This part leads a small diesel's exhaust out through the plastic roof of an engine hood without heating the plastic. An upright tail pipe, 36 mm outside, ends on the axis of a 76 mm hole in the roof, which crosses the axis about 66 mm above the pipe's mouth and slopes down 11 degrees forward and 21 degrees outboard. The part rides on the hood, held by a bracket from the steel grille, and the hood swings forward about a cross axis 40 mm ahead of the mouth and 444 mm below it; hot gas, rain and vibration are its surroundings, and 40 are needed a year.

Two air gaps do the work. The duct is a 54 mm tube, so 11 mm of air surround it in the roof's hole. Its 51 mm bore is wider than the tail pipe, and the jet draws cool air in round itself.

The duct starts 8 mm above the pipe's mouth and doesn't overlap it. When the hood opens, the duct moves almost level and forward; a sleeve over the pipe would catch.

It is 68 mm long on its axis and ends about 10 mm above the roof, so the gas leaves outside. The top is sawn flat, falling 8 degrees forward and 21 outboard, which is near enough to the roof's slopes: over the rounded roof its edge stands 9 to 15 mm high all round.

Stainless 304, 1.5 mm thick, takes heat and rain without a coating that would burn off, and welds to a bracket of the same steel. Two saw cuts make the whole part.

CAD program (FreeCAD, mm):

```python
"""Exhaust duct. Z runs up its axis from its lower end, 8 above the tail pipe's mouth; X points forward, Y outboard."""

import math
import FreeCAD as App
import Part
from FreeCAD import Vector

DUCT = (54, 1.5)
DUCT_L = 68
DUCT_CUT = (-8, -21)


def tan(degrees):
    return math.tan(math.radians(degrees))


def round_tube(section, length):
    """Round tube about Z, from z = 0."""
    outer = Part.makeCylinder(section[0] / 2, length)
    inner = Part.makeCylinder(section[0] / 2 - section[1], length)
    return outer.cut(inner)


normal = Vector(-tan(DUCT_CUT[0]), -tan(DUCT_CUT[1]), 1)
cut_plane = App.Placement(Vector(0, 0, DUCT_L), App.Rotation(Vector(0, 0, 1), normal))
above = Part.makeBox(200, 200, 100, Vector(-100, -100, 0)).transformed(cut_plane.toMatrix())

duct = round_tube(DUCT, DUCT_L + 30).cut(above)

result = duct
Part.show(result)
```
